End piece of a drone's arm. It holds the motor on top, the speed controller inside and the leg below. Origin: rotor axis at tube height, x outward; mm.

- Arm: a carbon tube, 20 outside, ends at x -27. It must not turn, and a 2.5 mm dowel can enter a slot in its side at x -30. Its underside is notched 12.5 wide from x -35 to the end, to let the supply cable out.
- Motor: seats at z -13 with a 15 mm spigot, 1 deep, and four M3 threads on a 25 circle at 45°. Its leads come down at x -15.5 with a plug of 13.4 x 5. Its bell, up to 48 across, turns from z -8.3 upward.
- Controller: 36 across, cut flat at x -12 to let the motor's leads pass, top face at z -18.5, M2 holes at y ±15.8. It gives off heat upward through two soft pads.
- Supply cable: comes out of the tube with a 10.2 x 5.2 plug.
- Leg bracket: four feet meet the underside at z -25, on radius 21.3 at 50°, 130°, 230° and 310°.
- Loads: 18 N thrust, 0.45 N m, and 100 N upward from a landing, acting at x -11.
- 480 a year; rain.

The pod has to grip a tube, stay stiff under a motor and carry heat away, so I mill it from 6061-T6 and anodise it.

The motor stands on a 2 mm deck over a 50 mm ring with 1.2 mm walls. The controller's pads press on the deck's underside, which spreads the heat into the whole pod. The controller hangs on two 4.4 mm posts, 1.85 mm clear of the motor screws' heads. Landing loads enter through four tapped bosses in the wall and bypass it.

The tube's socket is 19 mm long with a 20.1 mm bore for adhesive. A sawn slit and an M3 clamp screw close it, and a dowel in its side sets the rotor upright. The neck flares into the ring, because a landing bends the socket's mouth by up to 3.5 N m.

Both openings pass a finished plug: 8 x 12.5 mm below the tube for the supply, and 6.4 x 15 mm in the deck for the motor's leads. No lead has to be soldered in place.

CAD program (CadQuery, mm):

```python
"""Motor pod."""

import math
import cadquery as cq

SIDES = (1, -1)
M3_CLEAR = 3.4
DOWEL_D = 2.5
DOWEL_PRESS = 0.02
INSIDE_R = 3
SOCKET_AF = 24
COLLAR_D = 23
COLLAR_L = 2
SLIT_W = 1
TUBE_D, TUBE_BORE, BOND_GAP = 20, 18, 0.1
KEY_IN = 3
POD_D, POD_TOP, POD_BOTTOM, POD_PLATE, POD_WALL, POD_CHAMFER, POD_CHAMFER_ARC = 50, -13, -25, 2, 1.2, 1, 250
POD_END, POD_NECK_X, POD_FACE_X, POD_FLOOR_X = -44, -37, -25, -27
POD_MOUTH = POD_END - COLLAR_L
POD_EAR_W, POD_EAR_Z, POD_CLAMP_AT, POD_SAW, POD_SAW_AT = 12, -19, (-40.5, -15.2), 45, (-50, -25)
GUSSET_X, GUSSET_Y, GUSSET_Z = (-32, -23, -19.5), 18.5, (-3, -7.5)  # the socket flares into the ring, under a sloping top
RISER_X = -35
RISER_W = 12.5
RISER_TOP = -6
LEAD_R = 15.5
LEAD_SLOT = (6.4, 15)
COVER_SCREW_R = 21.3
COVER_THREAD = 7
ESC_GAP = 3.5
ESC_POST_D = 4.4
ESC_POST_Y = 15.8
ESC_THREAD = 4
ESC_TOP = POD_TOP - POD_PLATE - ESC_GAP
MOTOR_PCD = 25
PILOT_D = 15
PILOT_H = 1
LIP_D = 9


def polar(r, degrees):
    return r * math.cos(math.radians(degrees)), r * math.sin(math.radians(degrees))


def both_sides(half):
    """A closed outline from its +x half."""
    return [*half, *((-x, y) for x, y in reversed(half) if x)]


def inset(points, by):
    """A clockwise run of points, moved inward square to each side; its two ends slide along their own normals."""
    ways = [(cq.Vector(*b) - cq.Vector(*a)).normalized() for a, b in zip(points, points[1:])]
    normals = [cq.Vector(w.y, -w.x) for w in ways]
    pairs = zip([normals[0], *normals], [*normals, normals[-1]])
    return [(cq.Vector(*p) + (a + b) * (by / (1 + a.dot(b)))).toTuple()[:2] for p, (a, b) in zip(points, pairs)]


PITCH = {2: 0.4, 2.5: 0.45, 3: 0.5, 4: 0.7}


def tapped(d, points, z, depth):
    """Blind threads up from z, and their core holes, which run two pitches further."""
    plane = cq.Workplane("XY", origin=(0, 0, z)).pushPoints(points)
    core = plane.circle((d - PITCH[d]) / 2).extrude(depth + 2 * PITCH[d], combine=False)
    return plane.circle(d / 2).extrude(depth, combine=False).union(core)


COVER_SCREWS = [polar(COVER_SCREW_R, a) for a in (50, 130, 230, 310)]
MOTOR_SCREWS = [polar(MOTOR_PCD / 2, a) for a in (45, 135, 225, 315)]
ESC_POSTS = [(0, side * ESC_POST_Y) for side in SIDES]


def pod_outline(end, by=0):
    """The ring, the flares and the neck, so far inside the pod's skin."""
    half = inset([(end, SOCKET_AF / 2), (GUSSET_X[0], SOCKET_AF / 2), (GUSSET_X[1], GUSSET_Y), (0, GUSSET_Y)], by)
    points = [*((x, -y) for x, y in half), *reversed(half)]
    return cq.Sketch().circle(POD_D / 2 - by).polygon([*points, points[0]]).clean()


def pod_plan(end):
    return (
        pod_outline(end)
        .vertices()
        .filter(lambda v: round(v.Center().x) in (GUSSET_X[0], -17))
        .fillet(5.05)
    )


def room_corner(v):
    p = v.Center()
    on_wall = math.hypot(p.x, p.y) > POD_D / 2 - POD_WALL - 0.01
    return abs(p.y) > 5 and on_wall and abs(p.x - GUSSET_X[0]) > 1


def pod_room():  # for the speed controller
    return (
        pod_outline(RISER_X, POD_WALL)
        .push(COVER_SCREWS)
        .circle(3, mode="s")
        .reset()
        .clean()
        .vertices()
        .filter(room_corner)
        .fillet(2.05)
    )


side_y, ceiling = SOCKET_AF / 2, POD_TOP - POD_PLATE
corner = side_y * math.tan(math.radians(22.5))  # half a side of the octagonal socket
pod = (
    cq.Workplane("XY", origin=(0, 0, POD_BOTTOM))
    .placeSketch(pod_plan(POD_END))
    .extrude(SOCKET_AF / 2 - POD_BOTTOM)
)

half = [(POD_FACE_X, side_y - 1), (GUSSET_X[2], GUSSET_Y - 1), (GUSSET_X[2], POD_D), (POD_D, POD_D)]
deck = (
    cq.Workplane("XY", origin=(0, 0, POD_TOP))
    .polyline([*half, *((x, -y) for x, y in reversed(half))])
    .close()
    .extrude(POD_D)
    .edges("|Z and <X")
    .fillet(5.05)
)
pod = pod.cut(deck)

neck_l = POD_NECK_X - POD_END
shoulder = POD_EAR_W / 2 - side_y - corner  # where the ears meet the octagon
neck = (
    cq.Workplane("YZ", origin=(POD_END, 0, 0))
    .polyline(both_sides([
        (POD_EAR_W / 2, POD_EAR_Z), (POD_EAR_W / 2, shoulder),
        (side_y, -corner), (side_y, corner), (corner, side_y),
    ]))
    .close()
    .extrude(neck_l)
    .edges("|X and <Z")
    .fillet(2)
    .edges(cq.selectors.BoxSelector(
        (POD_END, -POD_EAR_W / 2 - 1, shoulder - 0.1), (POD_NECK_X, POD_EAR_W / 2 + 1, shoulder + 0.1)
    ))
    .fillet(INSIDE_R + 0.05)
)
pod = pod.cut(cq.Workplane("YZ", origin=(POD_END, 0, 0)).rect(70, 70).extrude(neck_l).cut(neck))

flats = (
    cq.Workplane("YZ", origin=(POD_END, 0, 0))
    .polyline(both_sides([
        (GUSSET_Y + 1, side_y + 1), (GUSSET_Y + 1, GUSSET_Z[1]), (side_y, GUSSET_Z[0]),
        (side_y, corner), (corner, side_y),
    ]))
    .close()
    .extrude(-POD_END)
    .edges(cq.selectors.BoxSelector(
        (POD_END, -side_y - 1, GUSSET_Z[0] - 0.1), (0, side_y + 1, GUSSET_Z[0] + 0.1)
    ))
    .fillet(INSIDE_R + 0.05)
)
pod = pod.cut(flats)

pod = pod.cut(
    cq.Workplane("XY", origin=(0, 0, POD_BOTTOM)).placeSketch(pod_room()).extrude(ceiling - POD_BOTTOM)
)

# the controller's hard stops
posts = cq.Workplane("XY", origin=(0, 0, ESC_TOP)).pushPoints(ESC_POSTS).circle(ESC_POST_D / 2).extrude(ceiling - ESC_TOP)
pod = pod.union(posts).cut(tapped(2, ESC_POSTS, ESC_TOP, ESC_THREAD))

riser = (
    cq.Workplane("XY", origin=((RISER_X + POD_FLOOR_X) / 2, 0, POD_BOTTOM))
    .rect(POD_FLOOR_X - RISER_X, RISER_W)
    .extrude(RISER_TOP - POD_BOTTOM)
    .edges("|Z")
    .fillet(INSIDE_R + 0.05)
)
pod = pod.cut(riser)
pod = pod.union(cq.Workplane("YZ", origin=(POD_MOUTH, 0, 0)).circle(COLLAR_D / 2).extrude(COLLAR_L))

r, deep = POD_D / 2 + POD_CHAMFER, 2 * POD_CHAMFER  # the rim's chamfer runs out before the flares
rim = (
    cq.Workplane("XZ")
    .polyline([(r, POD_TOP - deep), (r, POD_TOP), (r - deep, POD_TOP)])
    .close()
    .revolve(POD_CHAMFER_ARC, (0, 0, 0), (0, 1, 0))
    .rotate((0, 0, 0), (0, 0, 1), -POD_CHAMFER_ARC / 2)
)
pod = pod.cut(rim)
for side in SIDES:
    x, y = polar(r, side * POD_CHAMFER_ARC / 2)
    pod = pod.cut(cq.Solid.makeCone(0, deep, deep, cq.Vector(x, y, POD_TOP - deep), cq.Vector(0, 0, 1)))

bore = cq.Workplane("YZ", origin=(POD_MOUTH, 0, 0)).circle((TUBE_D + BOND_GAP) / 2).extrude(POD_FLOOR_X - POD_MOUTH)
key_hole = (
    cq.Workplane("XZ", origin=(POD_FLOOR_X - KEY_IN, TUBE_BORE / 2, 0))
    .circle((DOWEL_D - DOWEL_PRESS) / 2)
    .extrude(-(SOCKET_AF - TUBE_BORE) / 2)
)
pod = pod.cut(bore).cut(key_hole)

lead_slot = (
    cq.Workplane("XY", origin=(-LEAD_R, 0, POD_TOP))
    .rect(*LEAD_SLOT)
    .extrude(-POD_PLATE)
    .edges("|Z")
    .fillet(2.05)
)
pod = (
    pod.cut(cq.Workplane("XY", origin=(0, 0, POD_TOP)).circle(LIP_D / 2).extrude(-POD_PLATE))
    .cut(cq.Workplane("XY", origin=(0, 0, POD_TOP)).pushPoints(MOTOR_SCREWS).circle(M3_CLEAR / 2).extrude(-POD_PLATE))
    .cut(lead_slot)
    .cut(cq.Workplane("XY", origin=(0, 0, POD_TOP)).circle(PILOT_D / 2).extrude(-PILOT_H - 0.2))
    .cut(tapped(2.5, COVER_SCREWS, POD_BOTTOM, COVER_THREAD))
)

pod = (
    pod.cut(cq.Workplane("XZ").center(*POD_CLAMP_AT).circle(M3_CLEAR / 2).extrude(-10))
    .cut(cq.Workplane("XZ").center(*POD_CLAMP_AT).circle(3 / 2).extrude(10))
    .cut(cq.Workplane("XZ").center(*POD_SAW_AT).circle(POD_SAW / 2).extrude(SLIT_W / 2, both=True))
)

result = pod
```
